Each side of a tester's clip-on optical module needs a soft part that takes knocks, gives the hand a hold when the module is pulled off, and serves as a rear heel carrying about 5 N. This is the left one, 5,000 a year. Measured outwards from the module's centreline and up from its foot, the case's side is at 58.6 and its body runs from 1.4 to 117.5, with a lug, from 50 outwards, on to 125.5. The module is 38 deep from its mating face to the case's back. Inwards of the lug, a lip along the top of the back reaches out to 47.1. The case's back wall is 2 mm thick and may be pierced; the lug's back lies 4.5 lower and can take an M2 screw at (55.5, 122.5). A fixing screw with a head 10 across, standing 1.8 above the case's back, must stay reachable at (53, 7). The module swings off by 5.5° about the top edge of its mating face, at 117.5.

Grip and knocks both call for TPE, moulded as a shoe that wraps the case's side, foot, top and the margin of its back.

It stands 2 mm behind the case, so the heel and not the 1.8 mm screw head meets the bench. The side is 4 to 5 mm thick at the ends and narrows to about 2 mm at mid-height; that waist gives the fingers their hold. A 10.7 mm hole leaves the fixing screw free. Round it the back margin widens inwards to 44 mm from the centreline; at the 47.2 mm used higher up, less than half a millimetre would remain beside the hole.

Three barbed pegs push through the case's back wall. At the top, a screw clamps a 5 mm washer onto a spacer sleeve, and the washer squeezes the 1.8 mm seat round the sleeve to 1.5, so the soft material cannot creep loose. The edge towards the base is cut back at 6.5° for the swing.

The model, in CadQuery:

```python
"""Left bumper, as seen from the tester's back.

X runs from the module's centreline, negative on this side, and Y up from its foot.
Z runs backwards from the tester's front: the module's mating face is at 40, the case's back at 78.
"""

from math import radians, tan
import cadquery as cq

DEPTH = 80
HEEL_R = 1.5
RIB_DRAFT = 0.6
SLEEVE_D = 3.2
SOFT_SEAT = 1.8
BACK_Z = 40
PEG_D = 3
FIX_X = 53
FIX_Y = 7
SWING = 5.5
CASE_Z = 78
CASE_IN = CASE_Z - 2
CASE_X = 58.6
CASE_R = 2.5
CASE_FOOT = 1.4
CASE_TOP = 117.5
LUG_X, LUG_Y, LUG_Z, TOP_SCREW = 50, 125.5, 73.5, (55.5, 122.5)
BUMPER_X, BUMPER_Y, BUMPER_IN, BUMPER_FLARE, WAIST = 63.4, 128, 47.2, (44, 12), (60.8, 62)
BUMPER_PEGS = [(52.5, y) for y in (31, 65, 99)]
HEAD_D = 10


def draw(outline, z0, z1, draft=RIB_DRAFT):
    """A flat outline at z0, drawn to z1 and narrowing on the way by the draft."""
    return cq.Workplane(origin=(0, 0, z0)).placeSketch(outline).extrude(z1 - z0, taper=draft)


def block(x0, x1, y0, y1, z0, z1, r):
    outline = cq.Sketch().rect(x1 - x0, y1 - y0).vertices().fillet(r)
    return draw(outline, z0, z1).translate(((x0 + x1) / 2, (y0 + y1) / 2, 0))


def post(x, y, d, z0, z1, draft=RIB_DRAFT):
    return cq.Workplane(origin=(x, y, z0)).circle(d / 2).extrude(z1 - z0, taper=draft)


def barbed_peg(wall):
    """A soft peg that is pushed through a wall below z = 0"""
    r = PEG_D / 2
    return (
        cq.Workplane("XZ")
        .polyline([(0, 0), (r - 0.05, 0), (r - 0.05, -wall - 0.05), (r + 0.35, -wall - 0.05), (r - 0.7, -wall - 2.3), (0, -wall - 2.3)])
        .close()
        .revolve(360, (0, 0, 0), (0, 1, 0))
    )


def swing_room():
    """Lets the module swing about the top edge of its mating face."""
    return (
        cq.Workplane("YZ")
        .polyline([(CASE_TOP, BACK_Z), (CASE_TOP + 12, BACK_Z), (CASE_TOP + 12, BACK_Z + 12 * tan(radians(SWING + 1)))])
        .close()
        .extrude(BUMPER_X + 1, both=True)
    )


def waist_room():
    """The large cone that hollows the outer side between its two straight ends."""
    arc = cq.Edge.makeThreePointArc(cq.Vector(BUMPER_X - 0.4, 22, 0), cq.Vector(*WAIST, 0), cq.Vector(BUMPER_X, 105, 0))
    centre, r, slope = arc.arcCenter(), arc.radius(), tan(radians(RIB_DRAFT))
    z0, z1 = BACK_Z, DEPTH + 1
    cone = cq.Solid.makeCone(
        r + (DEPTH - z0) * slope, r + (DEPTH - z1) * slope, z1 - z0, cq.Vector(centre.x, centre.y, z0), cq.Vector(0, 0, 1)
    )
    return cq.Workplane(obj=cone)


def make_module_bumper():
    """A waisted shoe over one side of the case."""
    flare_x, flare_y = BUMPER_FLARE
    foot_x = BUMPER_X - 0.4

    # The foot and the inner side, then the top outer corner; they meet inside the waist
    lower = (
        cq.Sketch()
        .polygon([
            (flare_x, 0), (foot_x, 0), (foot_x, 70), (55, BUMPER_Y), (BUMPER_IN, BUMPER_Y),
            (BUMPER_IN, flare_y + 3), (flare_x, flare_y), (flare_x, 0),
        ])
        .vertices(cq.selectors.BoxSelector((40, -1, -1), (50, BUMPER_Y + 1, 1)))
        .fillet(2)
        .reset()
        .vertices(">X and <Y")
        .fillet(3)
        .reset()
    )
    upper = (
        cq.Sketch()
        .polygon([(50, WAIST[1]), (BUMPER_X, WAIST[1]), (BUMPER_X, BUMPER_Y), (50, BUMPER_Y), (50, WAIST[1])])
        .vertices(">X and >Y")
        .fillet(3)
        .reset()
    )
    bumper = (
        draw(lower, DEPTH, BACK_Z + 0.3)
        .union(draw(upper, DEPTH, BACK_Z + 0.3))
        .cut(waist_room())
    )
    bumper = bumper.faces(">Z").edges().fillet(HEEL_R)

    bumper = (
        bumper
        .cut(block(0, CASE_X + 0.1, CASE_FOOT - 0.1, CASE_TOP + 0.5, BACK_Z, CASE_Z, CASE_R))
        .cut(block(LUG_X - 0.1, CASE_X + 0.1, 100, LUG_Y + 0.1, BACK_Z, LUG_Z, CASE_R))
    )
    for x, y in BUMPER_PEGS:
        bumper = bumper.union(barbed_peg(CASE_Z - CASE_IN).translate((x, y, CASE_Z)))

    bumper = (
        bumper
        .cut(post(*TOP_SCREW, 6.3, DEPTH, LUG_Z + SOFT_SEAT, 4))
        .cut(post(*TOP_SCREW, SLEEVE_D + 0.1, LUG_Z, LUG_Z + SOFT_SEAT, 0))
        .cut(post(FIX_X, FIX_Y, HEAD_D + 0.7, DEPTH, CASE_Z))
    )
    rims = [wire.Edges()[0] for wire in bumper.faces(">Z").val().innerWires()]
    bumper = bumper.newObject(rims).fillet(0.4)
    return bumper.cut(swing_room())


result = make_module_bumper().mirror("YZ")
```
